Two battery packs hang under the tail of a drone and must come off without tools. Datum: the hull's underside, midway between the front screws.

- M3 screws through the hull into the frame: 33 mm to each side, at 0 and 84 mm aft.
- Packs: each 35 wide, 135 long, 40 mm high, 345 g. They lie side by side, front ends 10 mm ahead of the datum, undersides 62 mm down.
- A foam pad, squeezed to 2 mm, lies on top of the packs.
- Circuit boards hang from the hull to 16 mm down; their battery plugs leave aft. Thin leads run from them forward into the pod, 4 mm to each side of the middle and 4 mm down.
- A 14 mm strap goes round the packs, 103 mm aft.
- Room: a pod ends 46 mm ahead of the datum; the ground is 64 mm down. The aircraft, 2.75 kg, stands on the pod and on this part.
- The aircraft leans 20° nose down in work.
- Cooling air from the hull must escape through this part.
- 40 a year, used outdoors.

To release the packs without tools, only the strap may hold them closed. Their front ends sit 9 mm deep in a pocket. The strap lifts their rear ends against the foam, in behind a lip that overlaps them by 6 mm. With the strap open, the packs swing down and slide out. The aircraft must be lifted for this: standing, it leaves 2 mm under the packs, and they need 6 mm to clear the lip.

In a 20° lean the packs push forward with 0.69 x 9.81 x sin 20° = 2.3 N, which the pocket's 1.6 mm front wall takes.

Above the packs is a shallow tray with a 2 mm floor, 18 mm below the hull, so it clears the boards. Its rear is open for the plugs, and a 16 x 10 mm notch in its front wall passes the leads to the pod. The strap passes through 15 x 2 mm slots just above the floor.

Ahead of the pocket a hollow leads air down to five slots in the underside. The underside of hollow and pocket is also the aircraft's rear foot: standing, at most 2.75 x 9.81 = 27 N presses on the two side walls, each 33 x 1.6 mm, which is 0.3 MPa. The ground then shuts the slots, and the air leaves by the tray's open rear. Columns carry the screws, with the heads seated 3 mm below the hull. Sintered nylon makes all this in one piece.

The part in FreeCAD (millimetres):

```python
"""Battery tray. A pocket takes the packs' front ends; a strap lifts their rear ends in behind a lip.

y points aft, z up from the ground. The brief's datum, on the hull's underside, is at (0, 38, 64).
"""

import FreeCAD as App
import Part
from FreeCAD import Vector

ARM_Z = 80
CLEAR_M3 = 3.2
PLATE_T = 3
CLAMP_H = 11
FLOOR_Z = ARM_Z - CLAMP_H - PLATE_T
SPACER_PLACES = ((28.5, -132), (33, -20), (33, 38), (33, 122))
WALL = 1.6
AIR_SLOT, AIR_PITCH, AIR_SLOTS = (3.5, 14), 7, 5  # cooling air leaves under the tray
BELLY_Z = FLOOR_Z - 2
BELLY_SEAT_Z, COLUMN_D = BELLY_Z - 3, 9  # the seats of the tray's screws, and their columns
TRAY_X, TRAY_YS, TRAY_Z, POCKET_YS = 38, (-5, 167), 44, (4, 37)  # all but the pocket
TRAY_LIP, TRAY_WINDOWS = (2.5, 8), ((42, 78), (84, 120))  # the lip is the packs' rear stop
PACK_Y = 28
PACK_Z = 2
STRAP_Y = 141
STRAP_W = 14
Z = Vector(0, 0, 1)
SIDES = (1, -1)
SPACERS = [(s * x, y) for x, y in SPACER_PLACES for s in SIDES]


def window(x0, x1, y0, y1, radius, z, height):
    """A block with rounded upright edges."""
    block = slab(x0, x1, y0, y1, z, z + height)
    return block.makeFillet(radius, [e for e in block.Edges if e.BoundBox.ZLength > height / 2])


def slab(x0, x1, y0, y1, z0, z1):
    return Part.makeBox(x1 - x0, y1 - y0, z1 - z0, Vector(x0, y0, z0))


def rods(starts, way, d, length):
    """Round bosses or holes, from each start along way."""
    return [Part.makeCylinder(d / 2, length, Vector(*p), way) for p in starts]


def at_height(points, z):
    return [(*p, z) for p in points]


def air_slots(y, height):
    """The row of slots centred at y, from the ground up."""
    r = AIR_SLOT[0] / 2
    run = AIR_SLOT[1] / 2 - r
    slots = []
    for k in range(AIR_SLOTS):
        x = (k - (AIR_SLOTS - 1) / 2) * AIR_PITCH
        a, b = Vector(x + r, y - run, 0), Vector(x + r, y + run, 0)
        c, d = Vector(x - r, y + run, 0), Vector(x - r, y - run, 0)
        edges = [
            Part.LineSegment(a, b).toShape(),
            Part.Arc(b, Vector(x, y + run + r, 0), c).toShape(),
            Part.LineSegment(c, d).toShape(),
            Part.Arc(d, Vector(x, y - run - r, 0), a).toShape(),
        ]
        slots.append(Part.Face(Part.Wire(edges)).extrude(Z * height))
    return slots


front, back = TRAY_YS
pocket = slab(-TRAY_X, TRAY_X, *POCKET_YS, 0, TRAY_Z)
pocket = pocket.makeFillet(3, [e for e in pocket.Edges
                               if abs(e.CenterOfMass.z) < 0.01 and abs(abs(e.CenterOfMass.x) - TRAY_X) < 0.01])

tray = slab(-TRAY_X, TRAY_X, front, back, TRAY_Z, BELLY_Z).fuse(pocket).removeSplitter()
for hollow in (
    slab(WALL - TRAY_X, TRAY_X - WALL, front + WALL, back, TRAY_Z + 2, BELLY_Z),
    slab(WALL - TRAY_X, TRAY_X - WALL, PACK_Y, POCKET_YS[1], PACK_Z, TRAY_Z),
    slab(WALL - TRAY_X, TRAY_X - WALL, POCKET_YS[0] + WALL, PACK_Y - WALL, PACK_Z, TRAY_Z + 2),
):
    tray = tray.cut(hollow)

lip = slab(-TRAY_X, TRAY_X, back - TRAY_LIP[0], back, TRAY_Z - TRAY_LIP[1], TRAY_Z)
columns = rods(at_height(SPACERS[4:], BELLY_Z), -Z, COLUMN_D, BELLY_Z - TRAY_Z)
tray = tray.multiFuse([lip, *columns]).removeSplitter()

cuts = []
for s in SIDES:
    for ys in TRAY_WINDOWS:
        cuts.append(window(*sorted((s * 4, s * (TRAY_X - 11))), *ys, 4, TRAY_Z, 2))
cuts += rods(at_height(SPACERS[4:], BELLY_Z), -Z, CLEAR_M3 + 0.2, 10)
cuts += rods(at_height(SPACERS[4:], BELLY_SEAT_Z), -Z, 6.4, BELLY_SEAT_Z)
cuts.append(slab(-TRAY_X, TRAY_X, STRAP_Y - STRAP_W / 2 - 0.5, STRAP_Y + STRAP_W / 2 + 0.5, TRAY_Z + 2, TRAY_Z + 4))
cuts.append(slab(-8, 8, front, front + WALL, BELLY_Z - 10, BELLY_Z))
cuts += air_slots((POCKET_YS[0] + PACK_Y) / 2, PACK_Z)
for tool in cuts:
    tray = tray.cut(tool)

result = tray.removeSplitter()
Part.show(result)
```
